- Removable right end wall of an outdoor equipment cabinet.
- Datum: the middle of the opening, which is 1,360 mm wide between posts and 800 mm high between two rails. From it u runs to the cabinet's front, which is the left seen from outside, and v runs up.
- The rails' outer faces lie 3 mm behind the posts' faces. M5 threads in both: v = ±414, u = ±200 and ±600 mm.
- Rubber 2 mm thick, squeezed to 1.6, seals the rails; foam 6 mm thick, squeezed to 4, seals the posts.
- An emergency stop button needs a 22.3 mm hole at u = 480, v = 190.
- An earth stud presses into a 5 mm hole at u = 200, v = −365.
- IP55; outside air on both sides. One technician lifts it off.
- 40 a year.

One person has to take this wall off, yet it must keep out jets of water. The panel is 1.5 mm steel, laser cut, with two folds.

At top and bottom it stays flat and laps the rails by 26 mm. The screws pull it straight onto the rubber there. With 1.6 mm of rubber and 1.5 mm of sheet it ends within 0.1 mm of the posts' faces.

The posts offer no face to lap, so the upright edges fold 17 mm inward between them. The width is 1,352 mm, which leaves the 4 mm gap that the foam needs on each side. The folds also stiffen the sheet over its height. They stop 3 mm short of the rails at both ends.

Eight 5.5 mm holes take the screws, from outside. The stop button and the earth stud have their holes in the flat, clear of the folds.

Sheet, rubber and foam alone would miss IP55 in two ways, so silicone and two steel bars go on with the wall.

Beside the end of each fold the sheet leaves a hole 4.5 mm wide and 3 mm high, straight into the cabinet, which neither rubber nor foam covers. Once the wall is screwed on, neutral silicone fills each corner from the lap to the post, 8.5 mm wide, over the lap's full height and past the fold's end until it meets the foam. The silicone must reach the rail, as it sticks badly to rubber; the rubber's designer is therefore asked for strips 1,343 mm long, which end flush with the lap. The silicone is cut out when the wall comes off, and renewed.

The screws stand 400 mm apart, and flat 1.5 mm sheet is too limp to squeeze the rubber between them. Even soft cellular rubber, 24 mm wide and pressing back with 0.035 N/mm², loads a lap with 0.84 N/mm. That would bow the lap alone by 85 mm, and there is only 0.4 mm of squeeze to lose. The rubber's designer is therefore asked for that soft kind, and the cabinet's designer for M5 × 25 screws and two galvanised steel bars, 25 × 12 mm and 1,343 mm long, with 5.5 mm holes to match the wall's. A bar lies over each lap under the screw heads; it bows by 0.17 mm at most, between the last two screws at each end, and leaves 0.23 mm of squeeze there. The bars stand 12 mm proud of the posts. With both of them the wall weighs 20 kg, which one technician can still lift.

CAD program (CadQuery, mm):

```python
"""End panel. x is u and y is v, from the middle of the opening; the outer face lies on z = 0, and z points into the cabinet."""

import cadquery as cq

DEPTH = 1500
TOP = 1040
POST = 70
POST_Y = (DEPTH - POST) / 2
INNER_Y = POST_Y - POST / 2
GAP = 4
BASE_TOP = 170
EAVES = TOP - POST  # underside of the top rails
END_PANEL_W = 2 * (INNER_Y - GAP)
LAP_T, LAP_DEPTH, PANEL_LAP, PANEL_SCREW_IN = 1.5, 17, 26, 14
END_SCREW_YS = (-600, -200, 200, 600)
STOP_AT = (480, 190)
PANEL_EARTH = (200, -365)
CLEAR = {3: 3.4, 4: 4.5, 5: 5.5, 6: 6.6, 8: 9, 10: 11}


def both(size, middle=0):
    return (middle - size, middle + size)


OPENING_H = EAVES - BASE_TOP
PANEL_SCREW_VS = both(OPENING_H / 2 + PANEL_SCREW_IN)
width = END_PANEL_W
screw_us = END_SCREW_YS
cut_outs = [(STOP_AT, 22.3)]

edge, half = width / 2 - 2 * LAP_T, OPENING_H / 2 - 3

# half of the bent section, from the middle to the flange
panel = (
    cq.Workplane("XZ")
    .moveTo(0, 0)
    .lineTo(edge, 0)
    .tangentArcPoint((width / 2, 2 * LAP_T), relative=False)
    .lineTo(width / 2, LAP_DEPTH)
    .lineTo(width / 2 - LAP_T, LAP_DEPTH)
    .lineTo(width / 2 - LAP_T, 2 * LAP_T)
    .tangentArcPoint((edge, LAP_T), relative=False)
    .lineTo(0, LAP_T)
    .close()
    .extrude(half, both=True)
    .mirror("YZ", union=True)
)

# a steel bar over each lap squeezes its rubber, and silicone fills the corners
panel = panel.union(
    cq.Workplane("XY").box(
        2 * (edge - LAP_T), OPENING_H + 2 * PANEL_LAP, LAP_T, centered=(True, True, False)
    )
)

panel = panel.cut(
    cq.Workplane("XY")
    .pushPoints([(u, v) for u in screw_us for v in PANEL_SCREW_VS])
    .circle(CLEAR[5] / 2)
    .extrude(LAP_T)
)
for point, d in ((PANEL_EARTH, 5), *cut_outs):
    panel = panel.cut(cq.Workplane("XY").moveTo(*point).circle(d / 2).extrude(LAP_T))

result = panel
```
